- Guides a spray hose or an electric lead down a drone's landing leg.
- The leg is an anodised aluminium tube, 19.05 mm outside. The clip sits on a straight stretch and is slid on from the tube's end.
- The hose is 8 mm outside and runs along the leg. Crews must be able to press it in and pull it out by hand.
- Beside the upper clips a battery is slid past, 32 mm from the leg's axis.
- Beside the lower clips the tank's side wall runs along the leg, 21.6 mm from its axis.
- The clip carries only the hose's weight, but it must not creep down the tube under rotor vibration.
- Rain, sun and farm chemicals.
- Each craft has four, so 12,000 a year.

Two grips are needed: a firm one on the leg and a springy one on the hose. Unfilled PA6 does both; a glass-filled grade would be too stiff for an eye that is opened often.

The leg's ring is 2.2 mm thick and slit by 1.5 mm. Its bore is drawn 0.06 mm wider than the tube. Moulding and tube can vary by more than that, but the slit lets the ring spring open, so it still slides on, and one M3 screw through the two ears closes it. Friction then holds it against vibration, and the leg needs no hole.

The eye sits opposite the ears, with an 8 mm bore and a 2 mm wall. Its mouth narrows to about 6 mm, so the hose snaps in and stays. It reaches about 21 mm from the leg's axis and clears the battery.

At the lower clips an eye that faces inward, as on the upper ones, would leave only 0.8 mm between its mouth and the tank, and the 8 mm hose couldn't be pressed in or pulled out. So the lower clips are fitted a quarter turn round on the leg: the eye faces the rear, where the way is free, and the ears point forward with the screw's head outward. The same clip serves in both places; between the upper and the lower one the hose winds a quarter turn round the leg.

The clip is 8 mm high with one outline throughout, so a plain two-part mould makes it. The screw hole is drilled afterwards.

The model, in build123d:

```python
"""Lead clip."""

import functools
from build123d import *

DRAFT = 1
M3_CLEAR = 3.4
GEAR_D = 19.05
SLIT = 1.5
CLIP_H = 8
CLIP_EAR_X = 16


def outline(points, radius=0):
    with BuildSketch() as sketch:
        add(Face(Wire.make_polygon(points if sum(a[0] * b[1] - a[1] * b[0] for a, b in zip(points, [*points[1:], points[0]])) > 0 else points[::-1])))
        if radius:
            fillet(sketch.vertices(), radius)
    return sketch.sketch.face()


def box_outline(w, h, radius=0, x=0, y=0):
    return outline([(x - w / 2, y - h / 2), (x + w / 2, y - h / 2), (x + w / 2, y + h / 2), (x - w / 2, y + h / 2)], radius)


def disc(d, x=0, y=0):
    return Face(Wire.make_circle(d / 2, Plane((x, y, 0))))


def raised(faces, start, end, draft=DRAFT, plane=Plane.XY, mode=Mode.ADD):
    """Extrudes faces of the plane from one level to another; they narrow on the way by the draft."""
    base, way, solids = plane.offset(start), plane.z_dir * (1 if end > start else -1), []
    for face in faces if isinstance(faces, list) else [faces]:
        solid = Solid.extrude(base * face, way * abs(end - start))
        walls = [wall for wall in solid.faces() if abs(wall.normal_at().dot(way)) < 0.5]
        solids.append(solid.draft(walls, Plane(base.origin, z_dir=way), draft) if draft else solid)
    add(solids, mode=mode)


def both_ways(face, half, draft=DRAFT, plane=Plane.XY, mode=Mode.ADD):
    """Extrudes to both sides of the parting."""
    for side in (1, -1):
        raised(face, 0, side * half, draft, plane, mode)


@functools.cache
def make_lead_clip(drilled=True):
    """A slit ring with an open eye for an 8 mm hose or a lead. The lower clips are fitted with the eye to the rear, clear of the tank."""
    with BuildSketch() as shape:
        Circle(GEAR_D / 2 + 2.2)
        add(box_outline(11, 7.5, 1, CLIP_EAR_X - 1.5))
        with Locations((-16, 0)):
            Circle(6)
            Circle(4, mode=Mode.SUBTRACT)
        add(outline([(-16, -2.6), (-23, -4), (-23, 4), (-16, 2.6)]), mode=Mode.SUBTRACT)
        Circle(GEAR_D / 2 + 0.03, mode=Mode.SUBTRACT)
        add(box_outline(20, SLIT, x=15), mode=Mode.SUBTRACT)
    with BuildPart() as clip:
        both_ways(shape.sketch.face(), CLIP_H / 2, 0.6)
        if drilled:
            both_ways(disc(M3_CLEAR, CLIP_EAR_X - 0.5), 5, 0, Plane.XZ, Mode.SUBTRACT)
    return clip.part


result = make_lead_clip()
```
